- **Function:** a toy bird's lower beak. It opens by 19° as the bird chirps, several times a second.
- **Datum:** its pivot axis, level across the head; mm.
- **Pivot:** sockets 1.8 across in the two head halves. Their mouths are 2.7 apart and their bottoms 7.8. The left half is laid flat, the beak dropped in, and the right half lowered on unseen.
- **Drive:** a 1.7 pin, 2.6 long across the seam, at the end of a rocker's arm. The rocker turns 14.8 behind and 11.4 below the pivot. Its arm lies on the seam, 1.5 thick and 1 wide at the pin, and needs a way in to it. The pin moves from 4.9 behind and 5.3 below the pivot to 6.4 behind and 3.4 below.
- **Head:** an oval mouth 4.9 wide and 5.7 high, centred 1.9 above the pivot, and under it a chin slot 1.9 wide, down to 3.4 below. Both are cut from 0.8 to 6.2 in front, right through the head's face. On the seam that face is 3.7 in front at 1.6 above the pivot, and 3.0 in front at 2.6 below.
- **Upper beak:** its flat underside is 2.0 above the pivot. It is 4.8 wide at 3.9 in front and reaches 9.2 forward.
- **Force:** only a fraction of 0.1 mN m, so it must run freely without oil.
- **Volume:** 400,000 a year.

Very little force is on hand, so the beak is small, light and loose on its pivot. It is one ABS moulding, parted on the bird's seam.

The pivot pins are 1.5 mm in 1.8 mm sockets and need no oil. The right-hand pin has a 0.45 mm chamfer, so that the second half of the head finds it.

Behind the pivot, a fork with a 2 mm gap takes the 1.7 mm drive pin. The pin's distance from the pivot changes from 7.2 to 7.1 mm and back over the stroke, and the open fork lets it slide. The lever is 1.5 mm thick and clears the chin slot by 0.2 mm a side.

The beak itself is a half cone, 4.2 mm wide at the root and 4.3 mm long. It ends 1 mm behind the upper beak's tip, and its flat top leaves 0.2 mm when shut. Opened fully, its tip drops nearly 3 mm.

CAD program (CadQuery, mm):

```python
"""Lower beak, in the bird's axes: x runs back from the upper beak's tip, y from the seam to the bird's right, z up. The pivot axis is at x = 9.2, z = 26.4."""

import math
import cadquery as cq

PLAY = 0.2  # between moulded pieces
MOUTH_Z = 28.3
LOWER_BEAK_ROWS = ((1, 28.3, 1, 0.6), (3.1, 28.3, 1.9, 1.5), (5.3, 28.3, 2.5, 2.1))
BEAK_AT, ROCKER_AT, TAIL_AT = (9.2, 26.4), (24, 15), (40.8, 8.3)
STROKE = 12
BEAK_ARM = 11.6
PIVOT_D = 1.5
HUB_D = 3
LEVER_T = 1.5
HUB_HALF, PIVOTS = 1.2, {BEAK_AT: (3.7, 3.9), ROCKER_AT: (5.8, 6), TAIL_AT: (2.5, 2.7)}  # ends of hub, pin and socket
FUNNEL = 0.45  # on the pins that point up from the open left shell, and on the right shell's sockets that find them
FORK_GAP = 2
FORK_PRONG = 0.9
FORK_PAST = 0.7


def toward(at, length, angle):
    return (at[0] + length * math.cos(math.radians(angle)), at[1] + length * math.sin(math.radians(angle)))


def bearing(a, b):
    return math.degrees(math.atan2(b[1] - a[1], b[0] - a[0]))


BEAK_DRIVE = toward(ROCKER_AT, BEAK_ARM, bearing(ROCKER_AT, BEAK_AT) + STROKE / 2)


def beak_loft(rows):
    beak = cq.Workplane()
    for x, z, height, width in rows:
        section = cq.Workplane(cq.Plane(origin=(x, 0, z), xDir=(0, 0, -1), normal=(1, 0, 0)))
        beak = beak.copyWorkplane(section).ellipse(height, width)
    return beak.loft()


def pivot(at):
    """A lever's hub with its two pins; the right one is pointed."""
    return (
        cq.Workplane("XZ", origin=(at[0], 0, at[1]))
        .cylinder(2 * HUB_HALF, HUB_D / 2)
        .cylinder(2 * PIVOTS[at][0], PIVOT_D / 2)
        .faces("<Y").edges().chamfer(PLAY)
        .faces(">Y").edges().chamfer(FUNNEL)
    )


def fork(at, drive):
    """A lever from its pivot to a fork round the rocker's pin."""
    reach, half = math.dist(at, drive), FORK_GAP / 2 + FORK_PRONG
    plane = cq.Workplane("XZ", origin=(at[0], 0, at[1])).transformed(rotate=(0, 0, bearing(at, drive))).plane
    slot = cq.Workplane(plane).center(reach + 1, 0).slot2D(3 + FORK_GAP, FORK_GAP).extrude(LEVER_T, both=True)
    return (
        cq.Workplane(plane)
        .polyline([(0, -1), (reach - 2.6, -half), (reach + FORK_PAST, -half), (reach + FORK_PAST, half), (reach - 2.6, half), (0, 1)])
        .close()
        .extrude(LEVER_T / 2, both=True)
        .cut(slot)
    )


def make_lower_beak():
    above = cq.Workplane("XY", origin=(0, 0, MOUTH_Z - PLAY / 2)).box(40, 20, 20, centered=(True, True, False))
    root = LOWER_BEAK_ROWS[-1][0] - 0.4
    lever = (
        cq.Workplane("XZ")
        .polyline([(root, MOUTH_Z - 0.4), (root, MOUTH_Z - 1.9), (BEAK_AT[0], BEAK_AT[1] - 1), (BEAK_AT[0], BEAK_AT[1] + 1)])
        .close()
        .extrude(LEVER_T / 2, both=True)
        .union(fork(BEAK_AT, BEAK_DRIVE))
    )
    return beak_loft(LOWER_BEAK_ROWS).cut(above).union(lever).union(pivot(BEAK_AT))


result = make_lower_beak()
```
